Each side of a robot's shoulder has a gear case, and one cover design must close both. Origin: output axis, on the case's flat face; heights run outward. The shafts lie along x, which slopes 45° down to the rear on either side.

- Case outline: radius 139 at (0, 0), 105 at (165, 0).
- Case threads M8: radius 125 at 180, ±60, ±92, ±137°; radius 91 round (165, 0) at 0, ±60°; (150, ±95). Dowels 8 mm: (−115.9, 46.8), (243.8, −45.5).
- Output bearing: 80 mm outside, from 20 to 37, put in from outside; a cap with an 80 mm spigot closes it at 50, with three M6 screws at radius 73, at 180 and ±62°.
- Gear shaft bearing at x = 105: 40 mm outside, from 14 to 27.25, plus a 0.5 mm shim.
- Motor at x = 183.05, face at 34: 80 mm spigot, 3 mm long, on a 2 mm O-ring that it presses to 1.6 mm; 20 mm shaft; four M6 on a 100 mm circle. It shifts 0.3 mm either way.
- A wheel 148 mm across at x = 105 reaches up to 12.
- Tooth load 9.3 kN, shared with the case.
- Oil filled, vented and drained. 1,000 a year.

One cover for both sides saves a second pattern, but top and bottom swap when it changes sides. The oil ports therefore come in mirrored pairs. On either side one M16 × 1.5 port lies high for filling and venting, and one M12 × 1.5 port lies low for draining.

Grey iron, sand cast, gives a stiff plate 32 mm deep with bosses only where shafts need them. Inside it is hollowed until its outer face is 9 mm thick, with pillars round the screws. Both sides are milled.

The output bearing's bore goes right through, so that bearing is fitted last and shimmed under its cap. Three M6 threads hold the cap. The gear shaft's seat is blind, which keeps the oil in, with a relief behind the turning ring. Floors over the 148 mm wheel stay at least 2 mm clear of it.

The motor's recess is 80.6 mm wide for an 80 mm spigot, which gives the shift that sets the tooth play. A blind M8 thread takes a puller that draws the cover off its dowels.

The model, in CadQuery:

```python
"""Shoulder cover. z runs outward from the arm's middle plane, so the case's flat face, height 0 in the brief, lies at z = 138 (SPLIT)."""

import math
import cadquery as cq

DRAFT, EDGE = 1.5, 0.5
SNUG = 0.01
EASE = 0.03
PITCHES = {3: 0.5, 4: 0.7, 5: 0.8, 6: 1, 8: 1.25, 10: 1.5, 12: 1.75, 16: 2}
CLEARANCE = {3: 3.4, 4: 4.5, 5: 5.5, 6: 6.6, 8: 9, 10: 11, 12: 13.5, 16: 18}
SHIM = 0.5  # shims are picked at fitting, in steps of 0.02, and drawn at their mean thickness
BEARINGS = {"30203": (17, 40, 13.25, 80)}  # bore, outside, width, grams


def centres(module, teeth_a, teeth_b):
    return module * (teeth_a + teeth_b) / 2


def polar(r, angle, about=(0, 0)):
    return about[0] + r * math.cos(math.radians(angle)), about[1] + r * math.sin(math.radians(angle))


def ring(r, angles, about=(0, 0)):
    return [polar(r, a, about) for a in angles]


DIAGONALS = (45, 135, 225, 315)
CENTRE = [(0, 0)]
SPLIT = 138
MID_SEAT = 152
COVER_FACE = 170
MOTOR_FACE = 172
HUB_FACE = 188
BOLT_SEAT = 156
CASE_R, TAIL_R, TAIL_X, CASE_SLANT = 139, 105, 165, 45
MID = (centres(1.5, 13, 127), 0)
MOTOR = polar(centres(0.7, 13, 210), 0, MID)
CASE_BOLTS = ring(125, (60, 92, 137, 180, -137, -92, -60)) + ring(91, (60, 0, -60), (TAIL_X, 0)) + [(150, 95), (150, -95)]
CASE_DOWELS = [polar(125, 158), polar(91, -30, (TAIL_X, 0))]
CAP_SCREWS = ring(73, (62, 180, -62))
FILL_PORTS, FILL_SEAT = ring(100, (115, -115)), COVER_FACE - 2
DRAIN_PORTS, DRAIN_SEAT = ring(89, (CASE_SLANT, -CASE_SLANT), (TAIL_X, 0)), COVER_FACE - 6
MID_OUTER = MID_SEAT + BEARINGS["30203"][2]  # back of the intermediate bearing
MID_RELIEF_D, MID_RELIEF = 34, 2  # room behind it for cone and cage, and for a puller's claws
MOTOR_D = 96
MOTOR_BOLT_R = 50
MOTOR_SPIGOT = 80
MOTOR_SLIDE = 0.6
MOTOR_RECESS = MOTOR_FACE - 4.6
PULLER_AT = [(175, -92)]  # thread for drawing the cover off its dowels


def spun(profile, points):
    """Solids of revolution about z from a profile (radius, z), one at each point."""
    solid = cq.Workplane("XZ").polyline(profile).close().revolve(360, (0, 0, 0), (0, 1, 0)).val()
    return cq.Workplane("XY").pushPoints(points).eachpoint(lambda loc: solid.moved(loc), True)


def holes(kind, points, d, mouth, floor, pitch=None):
    """Holes along z, from station mouth to station floor. kind: drill, tap, ream, bore (a fit with a lead-in) or pocket."""
    r, depth = d / 2, abs(mouth - floor)
    pitch = pitch or PITCHES.get(d)
    if kind == "bore":
        side = [(r + EDGE, 0), (r, EDGE), (r, depth), (0, depth)]
    elif kind == "pocket":
        side = [(r, 0), (r, depth), (0, depth)]
    elif kind == "drill":
        side = [(r, 0), (r, depth + 0.5), (0, depth + 0.5 + 0.3 * d)]
    else:
        # diameter and full depth of the twist drill that starts the hole
        if kind == "tap":
            pilot, deep = round(d - pitch + 0.01, 1), depth + 2.5 * pitch
        else:
            pilot, deep = round(d) - (0.2 if d <= 13 else 0.5), depth + 1.5
        side = [(r, 0), (r, depth), (pilot / 2, depth), (pilot / 2, deep), (0, deep + 0.3 * pilot)]
    inward = -1 if mouth > floor else 1
    return spun([(x, mouth + inward * z) for x, z in [(0, 0), *side]], points)


def boss(points, r, z0, z1, draft=3):
    """Round bosses of radius r at z0 that taper to z1."""
    tip = r - abs(z1 - z0) * math.tan(math.radians(draft))
    return spun([(0, z0), (r, z0), (tip, z1), (0, z1)], points)


def case_outline(z, grow=0):
    """The outline that wraps the case's two circles."""
    r, tail_r, tail = CASE_R + grow, TAIL_R + grow, (TAIL_X, 0)
    angle = math.degrees(math.acos((CASE_R - TAIL_R) / TAIL_X))
    return (
        cq.Workplane("XY", origin=(0, 0, z))
        .moveTo(*polar(r, angle))
        .threePointArc((-r, 0), polar(r, -angle))
        .lineTo(*polar(tail_r, -angle, tail))
        .threePointArc((TAIL_X + tail_r, 0), polar(tail_r, angle, tail))
        .close()
    )


def shoulder_cover_body():
    case = case_outline(SPLIT).extrude(COVER_FACE - SPLIT, taper=2).faces(">Z").edges().fillet(20)

    # hub, with a cast fillet round its root
    hub_root = cq.selectors.BoxSelector((-90, -90, COVER_FACE - 1), (90, 90, COVER_FACE + 1), boundingbox=True)
    body = case.union(boss(CENTRE, 88, COVER_FACE - 1, HUB_FACE, 45)).edges(hub_root).fillet(12)
    body = body.union(boss(CAP_SCREWS, 10, COVER_FACE - 1, HUB_FACE))

    # intermediate bearing's boss, whose root climbs the hub
    mid_pad = (
        cq.Workplane("XY", origin=(*MID, COVER_FACE - 1))
        .circle(28)
        .extrude(185 - (COVER_FACE - 1), taper=3)
        .faces(">Z")
        .edges()
        .fillet(3)
    )
    mid_root = cq.selectors.BoxSelector((MID[0] - 29, -29, COVER_FACE - 1), (MID[0] + 29, 29, 181), boundingbox=True)
    body = body.union(mid_pad).edges(mid_root).fillet(4)

    motor_pad = (
        cq.Workplane("XY", origin=(*MOTOR, 160))
        .rect(MOTOR_D - 2 * 8, MOTOR_D - 2 * 8)
        .offset2D(8)
        .extrude(MOTOR_FACE - 160, taper=DRAFT)
    )
    return body.union(motor_pad)


def shoulder_cover_room():
    return (
        case_outline(SPLIT - 3, -24)
        .extrude(161 - (SPLIT - 3), taper=3)
        .faces(">Z")
        .edges()
        .fillet(6)
        .cut(boss(CENTRE, 52, 165, BOLT_SEAT))
        .cut(boss([MID], 30, 165, MID_SEAT))
        .cut(boss([MOTOR], 92, 165, MID_SEAT + 1))
        .cut(boss(FILL_PORTS, 22, 165, MID_SEAT + 1))
        .cut(boss(CASE_BOLTS, 15, 165, SPLIT - 4, 2))
        .union(boss(CENTRE, 37, 150, 204, 2))
    )


SHOULDER_COVER_CUTS = [
    holes("bore", CENTRE, 80 - SNUG, BOLT_SEAT, HUB_FACE + 1),
    holes("bore", CENTRE, 80.4, HUB_FACE, HUB_FACE - 4.5),
    # the blind seat of the intermediate bearing, whose floor backs the cup only
    holes("bore", [MID], 40 - SNUG, MID_SEAT, MID_OUTER + SHIM),
    holes("pocket", [MID], MID_RELIEF_D, MID_OUTER + SHIM, MID_OUTER + MID_RELIEF),
    holes("ream", CASE_DOWELS, 8 + EASE, SPLIT, SPLIT + 11),
    holes("pocket", CASE_BOLTS, 21, COVER_FACE, BOLT_SEAT),
    holes("drill", CASE_BOLTS, CLEARANCE[8], BOLT_SEAT, SPLIT),
    holes("tap", CAP_SCREWS, 6, HUB_FACE, HUB_FACE - 15),
    holes("bore", [MOTOR], MOTOR_SPIGOT + MOTOR_SLIDE, MOTOR_FACE, MOTOR_RECESS),
    holes("pocket", [MOTOR], 24, MOTOR_RECESS, 150),
    holes("tap", ring(MOTOR_BOLT_R, DIAGONALS, MOTOR), 6, MOTOR_FACE, MOTOR_FACE - 12),
    holes("pocket", FILL_PORTS, 32, COVER_FACE + 4, FILL_SEAT),
    holes("tap", FILL_PORTS, 16, FILL_SEAT, 149, 1.5),
    holes("pocket", DRAIN_PORTS, 16, COVER_FACE, DRAIN_SEAT),
    holes("drill", DRAIN_PORTS, 9, DRAIN_SEAT, SPLIT),
    holes("tap", DRAIN_PORTS, 12, DRAIN_SEAT, DRAIN_SEAT - 12, 1.5),
    holes("pocket", PULLER_AT, 12, COVER_FACE, COVER_FACE - 6),
    holes("tap", PULLER_AT, 8, COVER_FACE - 6, COVER_FACE - 19),
]

result = shoulder_cover_body().cut(shoulder_cover_room())
for tools in SHOULDER_COVER_CUTS:
    result = result.cut(tools)
```
